Where a round boom hangs under the right wing of a drone, the gap between them must be closed against the wind and a connector held in it. In mm from the boom's axis, with y aft: the boom's crown is 24.5 high between y 45 and 260 and 29 to each side; the wing's leading edge is at y 43 and its trailing edge at y 306, with an underside about 31 high at y 60 and 26 at y 126, and the wing droops 1.5° towards its tip. Two metal posts, 12 x 14, cross it at y 60 and 236 and take all boom loads, and a 13 x 64 connector is centred at y 176; only air and plugging forces remain, outdoors, for 100 pieces a year.

The part fills a wedge between two curved bodies, in places under 2 mm thick at the crown. Its underside copies the boom and its top copies the sloping wing, which is easy in sintered PA12 and would need a costly mould for 100 pieces.

It runs from y -22 to 338, so it starts before the wing and ends behind it. The plan tapers at both ends from about 46 mm wide, for a gradual flow round the joint. At the back, its top is drawn 34 mm above the boom's axis at y 300, where the cut for the wing then takes it down to about 33.4 mm. Drawn at 33 mm, it would drop away from the wing from about y 293 and leave a slit, which would grow to about 1.5 mm at the trailing edge; 34 mm leaves about 0.4 mm there. Much higher, and a lip would stand hard against the wing's blunt edge.

The post openings are 12.6 x 14.3 mm. The posts bolt metal to metal, and a gap of 0.3 mm under the wing keeps the nylon from being clamped. Sintered PA12 scatters by about as much, so with a gap of only 0.05 mm some saddles would hold the posts off the metal they bolt to. The gap leaves about 0.9 mm of nylon at the thinnest place on the crown; a saddle that still touches the wing is rubbed down there. The connector's pocket is 13.3 x 64.3 mm, with a 0.15 mm glue line all round. The boom side has the same glue line, and no screws are needed.

The part in CadQuery (millimetres):

```python
"""Starboard saddle."""

import math
import cadquery as cq

BOND = 0.15  # glue line
WING_GAP = 0.3  # under the wing: as much as sintered PA12 scatters
WING = (
    cq.Location((150, -4, 411))
    * cq.Location((0, 0, 0), (1, 0, 0), -1.5)
    * cq.Location((0, 0, 0), (0, 1, 0), 1.5)
)  # 1.5 deg of incidence, 1.5 deg of droop
PANEL, ROOT_CHORD, TIP_CHORD, ROOT_THICK, TIP_THICK = 1530, 310, 155, 43, 19
CAMBER = 0.02
TRAILING_LAND = 0.7
PLUG = (13, 64, 20)
BOOM = cq.Location((615, 0, 356))
BOOM_ROWS = [(y, half, top, bottom, 0, full) for y, half, top, bottom, full in (
    (-399, 0, 0, 0, 2.1), (-382, 28, 17, -17, 2.2), (-350, 44, 28, -27, 2.3), (-315, 49, 31, -30, 2.3), (-280, 44, 31, -30, 2.3),
    (-245, 32, 29, -28, 2.1), (-195, 27, 27, -27, 2), (-50, 27, 27, -27, 2), (45, 29, 24.5, -30, 2), (260, 29, 24.5, -30, 2),
    (370, 27, 27, -27, 2), (530, 27, 27, -27, 2), (582, 33, 29, -28, 2.1), (617, 44, 31, -30, 2.3), (652, 49, 31, -30, 2.3),
    (687, 44, 30, -29, 2.3), (722, 32, 28, -27, 2.1), (770, 26, 26, -26, 2), (990, 24, 24, -24, 2), (1110, 24, 24, -24, 2))]
SADDLE = [(y, half, top, 2 * 18 - top, 18, 2.6) for y, half, top in (
    (-55, 0, 18), (-25, 14, 28), (10, 19, 36), (45, 22, 41), (120, 23, 38), (250, 22, 35), (300, 20, 34), (345, 14, 27), (360, 12, 24))]
SADDLE_ENDS = (-22, 338)
BOLT_Y = (60, 236)
POST = (12, 14)
POST_TOP = 36
SADDLE_PLUG = (176, 26)


def block(x0, x1, y0, y1, z0, z1):
    return cq.Workplane("XY").box(x1 - x0, y1 - y0, z1 - z0, centered=False).translate((x0, y0, z0))


def pad(w, h, r, z0, z1):
    """A block with round upright corners, centred on z."""
    return cq.Workplane("XY").workplane(offset=z0).rect(w, h).extrude(z1 - z0).edges("|Z").fillet(r)


def curve(points, closed=False):
    count = len(points) - (not closed)
    return cq.Edge.makeSpline(points, periodic=closed, parameters=[k / count for k in range(count + 1)])


def blend(rows, y):
    """A hull's sizes at y, on smooth curves through its rows that close round at the nose."""
    s = [math.sqrt(r[0] - rows[0][0]) for r in rows]
    v = math.sqrt(max(y - rows[0][0], 0))
    k = min(sum(a <= v for a in s) - 1, len(s) - 2)
    h = s[k + 1] - s[k]
    t = (v - s[k]) / h

    def slope(i, c):
        p, q = ((rows[j + 1][c] - rows[j][c]) / (s[j + 1] - s[j]) for j in (max(i - 1, 0), min(i, len(s) - 2)))
        return 2 * p * q / (p + q) if p * q > 0 else 0

    return [(1 - t) ** 2 * ((1 + 2 * t) * rows[k][c] + t * h * slope(k, c)) + t * t * ((3 - 2 * t) * rows[k + 1][c] + (t - 1) * h * slope(k + 1, c)) for c in range(1, 6)]


def hull_row(rows, y, inset=0.0):
    """Half width, top, bottom, widest line and fullness at y, `inset` under the outer face."""
    near = [(blend(rows, y + inset * math.sin(a)), inset * math.cos(a)) for a in (math.radians(d) for d in range(-84, 85, 6))] if inset else [(blend(rows, y), 0)]
    least, most = (min, max) if inset >= 0 else (max, min)
    return (least(r[0] - d for r, d in near), least(r[1] - d for r, d in near), most(r[2] + d for r, d in near), *blend(rows, y)[3:])


def hull_point(row, angle):
    half, top, bottom, mid, full = row
    c, s = math.cos(math.radians(angle)), math.sin(math.radians(angle))
    r = (abs(c) ** full + abs(s) ** full) ** (-1 / full)
    return half * r * c, mid + (top - mid if s > 0 else mid - bottom) * r * s


def hull_stations(rows, inset, step):
    nose, end = rows[0][0] + inset, rows[-1][0] - 6
    stations = [nose + d for d in (0.2, 0.9, 2.2, 4.5, 8, 13, 20, 29, 41, 56, 75, 100, 130, 165) if d < 4 * step]
    count = round((end - stations[-1]) / step)
    return stations + [stations[-1] + (end - stations[-1]) * k / count for k in range(1, count + 1)]


def hull(rows, inset, step, seam):
    """The body lofted through a hull's sections; seam: the angle at which each section starts."""
    sections = []
    for y in hull_stations(rows, inset, step):
        row = hull_row(rows, y, inset)
        points = [cq.Vector(x, y, z) for x, z in (hull_point(row, seam + 360 * k / 32) for k in range(32))]
        sections.append(cq.Wire.assembleEdges([curve(points, closed=True)]))
    return cq.Solid.makeLoft(sections)


def wing_at(x):
    """Leading edge, chord, thickness and camber; the trailing edge is straight."""
    chord = ROOT_CHORD + (TIP_CHORD - ROOT_CHORD) * x / PANEL
    return ROOT_CHORD - chord, chord, ROOT_THICK + (TIP_THICK - ROOT_THICK) * x / PANEL, CAMBER


def foil_point(section, k, inset=0.0):
    """(y, z) on a NACA four-digit section; k runs from -1 at the lower trailing edge, by the nose, to 1 at the upper."""
    edge, chord, thick, camber = section

    def outer(k):
        u, r = k * k, abs(k)
        half = 5 * thick * (0.2969 * r - 0.126 * u - 0.3516 * u ** 2 + 0.2843 * u ** 3 - 0.1036 * u ** 4) + TRAILING_LAND * u
        return edge + chord * u, math.copysign(half, k) + 4 * camber * chord * u * (1 - u)

    (y, z), (y0, z0), (y1, z1) = outer(k), outer(k - 1e-5), outer(k + 1e-5)
    run = math.hypot(y1 - y0, z1 - z0)
    return y + inset * (z1 - z0) / run, z - inset * (y1 - y0) / run


def panel_half(section_at, x0, x1, side, inset=0.0):
    """The upper (1) or lower (-1) half of a panel, carried on past the chord plane."""
    wires = []
    for x in (x0, x1):
        points = [cq.Vector(x, *foil_point(section_at(x), side * k / 16, inset)) for k in range(17)]
        corners = [
            points[-1],
            cq.Vector(x, points[-1].y, -side * (4 + inset)),
            cq.Vector(x, points[0].y, -side * (4 + inset)),
            points[0],
        ]
        lines = [cq.Edge.makeLine(a, b) for a, b in zip(corners, corners[1:])]
        wires.append(cq.Wire.assembleEdges([curve(points), *lines]))
    return cq.Solid.makeLoft(wires, True)


TO_WING = WING.inverse * BOOM  # from the boom's frame to the wing's
BOOM_STATION = (TO_WING * cq.Location((0, SADDLE_PLUG[0], 40))).toTuple()[0][0]


def make_port_saddle():
    wing = panel_half(wing_at, BOOM_STATION - 60, BOOM_STATION + 60, -1, -WING_GAP).moved(TO_WING.inverse)
    posts = (
        cq.Workplane("XY", origin=(0, 0, POST_TOP - 20))
        .pushPoints([(0, y) for y in BOLT_Y])
        .rect(POST[0] + 2 * 0.3, POST[1] + 2 * BOND)
        .extrude(40)
    )
    plug = pad(PLUG[0] + 2 * BOND, PLUG[1] + 2 * BOND, 2, -30, 30).translate((0, *SADDLE_PLUG))
    return (
        cq.Workplane(obj=hull(SADDLE, 0, 18, 270))
        .intersect(block(-40, 40, *SADDLE_ENDS, 14, 60))
        .cut(cq.Workplane(obj=hull(BOOM_ROWS, -BOND, 20, 270)))
        .cut(cq.Workplane(obj=wing))
        .cut(posts)
        .cut(plug)
    )


result = make_port_saddle().mirror("YZ")
```
